Where a lamp tower passes through a robot's plastic lid, this cover closes the 310 mm opening against drips and washing. Its neighbours, measured up from the lid's top on the tower's axis: a soft foam ring on the lid, 348 mm outside, 12 mm wide and 5 mm thick, to be squeezed by 1.6 mm; six supports on a 280 mm circle with shoulders at 22.5 mm and 10 mm pilots; 16 mm spacers that clamp the cover onto those shoulders; and a 320 mm round guard whose foot hangs at 24.5 mm. A 3 mm wide kerb strip must fit on top, inside the spacers. The middle, which the tower's bottom plate shelters, must stay open: a mist pipe's socket, 68 mm across, stands there up to 28 mm, and the tower's cable and a blower's air pass beside it. UV-C light falls on it. Yearly need: 200.

This is a shallow round cover with a flat top, so spinning 1.5 mm aluminium over one mandrel is enough; a press tool would not pay at 200 a year. Powder coat finishes it, and metal stands the UV-C. The coat itself chalks and yellows in time where the light falls, so it should be a weather-resistant polyester, not an epoxy.

The flat top rests on the shoulders at 22.5 mm and ends up at 24 mm, half a millimetre under the guard. Outside the guard it slopes down and becomes an upright rim, 342 mm across. The rim's edge stops 3.4 mm above the lid, which squeezes the 5 mm foam by 1.6 mm, and it lands wholly on the ring, 3 mm from its outer edge.

The centre is routed out to 256 mm. That leaves 4 mm between the edge and the spacers for the kerb. Six 10.5 mm holes drop over the pilots, so the supports centre the cover.

CAD program (CadQuery, mm):

```python
"""Collar. The part's z = 0 is its flat top, 24 mm above the lid's top; TOP_Z (the lid's top) and the other heights named _Z count from the floor."""

import cadquery as cq

TOP_Z = 412
CLOCK = -73
COLLAR_D = 342
COLLAR_SHOULDER_Z = 423
COLLAR_Z = 436
SEAL_T = 5
SPUN_T = 1.5
COLLAR_BORE = 256
SEAL_SQUEEZE = 1.6
GUARD_D = 320
PILLAR_R = 140
PILOT_HOLE = 10.5
COLLAR_FOOT_Z = TOP_Z + SEAL_T - SEAL_SQUEEZE

path = [
    (0, COLLAR_FOOT_Z - COLLAR_Z),
    (COLLAR_D / 2, COLLAR_FOOT_Z - COLLAR_Z),
    (COLLAR_D / 2, COLLAR_SHOULDER_Z - COLLAR_Z),
    (GUARD_D / 2 + 3, 0),
    (0, 0),
]

# The inside radius of the bends is 3 * SPUN_T
part = (
    cq.Workplane("XZ")
    .polyline(path)
    .close()
    .revolve(360, (0, 0, 0), (0, 1, 0))
    .edges("%CIRCLE and (not <Z)")
    .fillet(3 * SPUN_T + SPUN_T)
    .faces("<Z")
    .shell(-SPUN_T)
)

result = (
    part.faces(">Z")
    .workplane(origin=(0, 0, 0))
    .hole(COLLAR_BORE)
    .polarArray(PILLAR_R, CLOCK + 30, 360, 6)
    .hole(PILOT_HOLE)
)
```
